- Job: the right-hand floor-level member of a welded machine stand. It ties the front leg to the rear corner and carries the rear leg.
- Datum: middle of the stand's depth, y to the back; heights from the rail's underside.
- Front: butts on the rear face of a 40 mm square leg, at y = -355.
- Rear: meets a 40 mm square rail at a right angle. The corner's outer faces lie at y = 395 and 20 mm outside this rail's centre line. The rear leg stands on this corner.
- Below: 12 mm foot plates are welded on at both ends. M16 levelling studs come up through them at y = ±342, 4 mm outside the centre line, and rise 15 mm or more above the underside.
- Load: the 400 kg machine is lifted on two forks that cross under the rails, at least 400 mm apart; 1000 N comes down at each leg, at y = ±375.
- Painted, indoors. 40 a year.

The rail has to match 40 mm neighbours at both ends, so I use 40 × 40 × 3 square tube in S235, which saws and welds easily.

With forks 400 apart, each leg stands 175 mm outside its fork: 1000 × 175 = 175 N m. The tube's section modulus is about 4.9 cm³, which gives 36 MPa, so a 3 mm wall is ample.

The front end is cut square to butt on the leg. The rear end is mitred at 45°, so the corner closes without an open tube end and the rear leg gets a full seat. That makes the rail 750 long on its outer side and 710 on its inner side.

Two 18 mm holes in the bottom wall, at y = ±342 and 4 off centre, let the M16 studs rise into the tube. They also vent it during welding, so no other hole is needed.

CAD program (OpenSCAD, mm):

```openscad
// Side low rail. Square at the front leg, mitred at the back.
// Here x runs to the back (the brief's y), -y is the stand's outer side, and z = 0 is the tube's axis, 20 above the underside.

$fn = 96;

TUBE = 40;
TUBE_WALL = 3;
TUBE_R = 4;
LEG_X = 400;
LEG_Y = 375;
INSIDE_Y = LEG_Y - TUBE / 2;
FOOT = [404, 342];
STUD_HOLES = [for (x = [-FOOT[1], FOOT[1]]) [x, LEG_X - FOOT[0]]];  // the feet's studs rise into the low rails
STUD_WAY = 18;
eps = 0.01;

module rounded_square(size, radius) {
    offset(r = radius) square(size - 2 * radius, center = true);
}

// Along x, centred.
module square_tube(length) {
    rotate([90, 0, 90])
        linear_extrude(length, center = true)
            difference() {
                rounded_square(TUBE, TUBE_R);
                rounded_square(TUBE - 2 * TUBE_WALL, TUBE_R - TUBE_WALL);
            }
}

// Plan of the rail: square at -x, mitred at +x and longest at -y.
module rail_plan() {
    half = LEG_Y + TUBE / 2;
    a = half + TUBE / 2;
    b = half - 1.5 * TUBE;
    polygon([[-INSIDE_Y, -TUBE], [a, -TUBE], [b, TUBE], [-INSIDE_Y, TUBE]]);
}

module rail() {
    difference() {
        intersection() {
            square_tube(2 * (LEG_Y + TUBE));
            linear_extrude(2 * TUBE, center = true) rail_plan();
        }
        for (p = STUD_HOLES)
            translate([p[0], p[1], -TUBE / 2 - eps])
                cylinder(d = STUD_WAY, h = TUBE_WALL + 2 * eps);
    }
}

rail();
```
